This is the fixed inner length of a drone's folding arm, 60 a year. Take x outward from the face of the root block. The block's seat is 50.4 mm in bore and runs from x = -34 to 4, with M4 screws from above and below at x = -25. At the outer end a hinge fitting has its shoulder at x = 170 and a 45.6 mm spigot reaching 35 mm inward, with M4 threads on both sides at x = 160, on a line 30 degrees from level that rises to the right, looking outward. A clip for another stowed arm is held by M3 screws from both sides, level, at x = 126. Two 5.5 mm leads and one of 3 mm pass inside. The rotor lifts with up to 226 N at x = 811, and the arm works in the wet.

A plain round tube suits a seat outside, a spigot inside and leads through the middle. Stock 50 × 2 mm in 6061-T6 leaves 0.2 mm all round for adhesive at both joints.

The worst bending is where the tube leaves the block: 226 N × 807 mm = 182 N m. Over 3,480 mm³ that is 52 MPa, about a fifth of yield. The tube is sawn to 204 mm, from the floor of the seat to the hinge's shoulder.

Three pairs of holes are drilled in a jig, since their angles must agree:

- 4.2 mm at the block, top and bottom;
- 4.2 mm at the spigot, turned 30 degrees from level with the hinge;
- 5 mm at the clip, for blind rivet nuts, because a 2 mm wall is too thin for a good M3 thread. They sit level, on the sides that lift bends least.

Anodising protects it.

The part in OpenSCAD (millimetres):

```openscad
// Stub rear right.

$fn = 96;

RIVET_NUT_D = 5;
STUB_D = 50;
STUB_WALL = 2;
STUB = 170;
ROLL = 150;
SPIGOT_SCREW = 10;
STUB_FLOOR = -34;
BLOCK_PIN_X = -25;
SADDLE_SCREW = 44;
PIN_HOLE_D = 4.2;
eps = 0.1;

module plain_tube(d, wall, start, end) {
    translate([start, 0, 0])
        rotate([0, 90, 0])
            difference() {
                cylinder(d = d, h = end - start);
                translate([0, 0, -eps])
                    cylinder(d = d - 2 * wall, h = end - start + 2 * eps);
            }
}

// A hole through both walls, at that angle from the y axis about the x axis.
module radial(x, angle, d) {
    translate([x, 0, 0])
        rotate([angle - 90, 0, 0])
            cylinder(d = d, h = STUB_D + 2 * eps, center = true);
}

module stub_holes() {
    radial(BLOCK_PIN_X, 90, PIN_HOLE_D);
    radial(STUB - SPIGOT_SCREW, ROLL, PIN_HOLE_D);
    radial(STUB - SADDLE_SCREW, 0, RIVET_NUT_D);
}

difference() {
    plain_tube(STUB_D, STUB_WALL, STUB_FLOOR, STUB);
    stub_holes();
}
```
